Pilots push a battery lead into an upright XT60 plug at the side of a quadcopter, and pull it out, with up to 50 N; the plug must neither tip nor swing toward a propeller. The only support is a standoff between decks 25 mm apart, 6 mm across and knurled for about 5 mm at each end, with a 4.5 mm waist. From its axis and the lower deck's top face, the plug (8.1 x 15.7 mm, 16 mm tall, one end chamfered) stands 21.5 mm forward and 0.7 mm inboard, its underside at 12.8 mm with two soldered leads below. An arm 13 mm wide passes under the standoff, 2 to 6 mm below that face, pointing outward and 30 degrees aft; the lower deck's forward edge runs along it, 6.3 mm from its centre line. Three motor leads, 1.9 mm thick, cross the deck close behind the standoff and stay within 3.5 mm of its top face. 300 holders are needed a year.

The one round support can stop the plug from tipping if it is gripped near both ends, but swinging has to be stopped by the arm. Sintered PA12 forms all of this in one piece.

The collar is 24.8 mm tall, just 0.2 mm less than the room between the decks, so it cannot slide up or down. It is reamed to 5.97 mm and grips both knurls, which take the tipping moment. A foot lies on the lower deck, and from it a toe reaches down beside the arm with 0.2 mm of gap. That limits the swing to about 1 mm at the plug. Behind the standoff the collar starts 3.5 mm above the deck, so that the motor leads pass under it. When the battery lead is pulled out, it bears there on only the top 1.25 mm of the lower knurl: 50 x 21.5 / 18 = 60 N on 7.5 mm2, or 8 MPa, which this nylon stands.

The plug is glued into a box that holds 12 mm of its height and follows its chamfered end, so it goes in only one way round. A 2.5 mm ledge takes the push, and the leads leave through its opening. The web to the collar is 6 mm wide and 14.5 mm tall: 50 x 16.8 / 210 = 4 MPa, low for this nylon.

CAD program (OpenSCAD, mm):

```openscad
/*
Plug holder. The origin lies on the battery plug's axis at the underside of its box,
10.3 mm above the lower deck's top face and 2.5 mm below the plug; x points to the
craft's left, y to its tail. Collar and foot fill the room between the decks at the
rear left standoff.
*/

$fn = 96;
eps = 0.01;

BOTTOM_Z = 3;
BOTTOM_T = 3;
ARM_T = 4;
PLATE_T = 2;
ARM_Z = BOTTOM_Z + BOTTOM_T;
DECK_Z = ARM_Z + ARM_T;
POST_Z = DECK_Z + PLATE_T;
REAR_ROOT = [28.5, 38];
REAR_SWEEP = 30;
ARM_W = 13;
KNURL_D = 6;
GUARD_GAP = 0.2;
KNURL_COLLAR = 5.97;
LEAD_IN = 0.5;
HOLDER_D = 9.4;
PLUG_AT = [27.8, 16.5];
PLUG_HOLDER_Z = 22.3;
PLUG_HOLDER_H = 14.5;
PLUG_WALL = 1.8;
GLUE_GAP = 0.1;
PLUG_FOOT_H = 3.5;
PLUG_TOE = [2.5, 5];
XT60 = [8.1, 15.7];
XT60_Z = 24.8;
XT60_CUT = 2.4;

PLUG_COLLAR = REAR_ROOT - PLUG_AT;

deck = POST_Z - PLUG_HOLDER_Z;
arm_edge = ARM_W / 2 + GUARD_GAP;

module xt60_outline(grow = 0) {
    x = XT60[0] / 2 + grow;
    y = XT60[1] / 2 + grow;
    cut = XT60_CUT + 0.6 * grow;
    polygon([[-x, y], [-x, cut - y], [cut - x, -y], [x - cut, -y], [x, cut - y], [x, y]]);
}

module at_collar() {
    translate([PLUG_COLLAR[0], PLUG_COLLAR[1], deck])
        rotate([0, 0, REAR_SWEEP])
            children();
}

module collar_and_foot() {
    translate([-HOLDER_D / 2, -arm_edge - PLUG_TOE[0], 0])
        cube([HOLDER_D, arm_edge + PLUG_TOE[0], PLUG_FOOT_H]);
    // the toe lies against the arm, so the plug cannot swing toward the propeller
    translate([-HOLDER_D / 2, -arm_edge - PLUG_TOE[0], -PLUG_TOE[1]])
        cube([HOLDER_D, PLUG_TOE[0], PLUG_TOE[1] + PLUG_FOOT_H]);
    translate([0, 0, PLUG_FOOT_H])
        cylinder(d = HOLDER_D, h = PLUG_HOLDER_H - deck - PLUG_FOOT_H);
}

module collar_bore() {
    translate([0, 0, -eps]) {
        cylinder(d = KNURL_COLLAR, h = PLUG_HOLDER_H - deck + 2 * eps);
        cylinder(r1 = KNURL_COLLAR / 2 + LEAD_IN + eps, r2 = KNURL_COLLAR / 2, h = LEAD_IN + eps);
    }
}

difference() {
    union() {
        linear_extrude(PLUG_HOLDER_H) {
            xt60_outline(PLUG_WALL);
            translate([PLUG_COLLAR[0] - KNURL_D / 2, XT60[1] / 2])
                square([KNURL_D, PLUG_COLLAR[1] - XT60[1] / 2]);
        }
        at_collar() collar_and_foot();
    }

    // a ledge takes the push of the battery's plug
    translate([0, 0, -eps])
        linear_extrude(PLUG_HOLDER_H + 2 * eps)
            xt60_outline(-1);
    translate([0, 0, XT60_Z - PLUG_HOLDER_Z])
        linear_extrude(PLUG_HOLDER_H)
            xt60_outline(GLUE_GAP);

    at_collar() collar_bore();
}
```
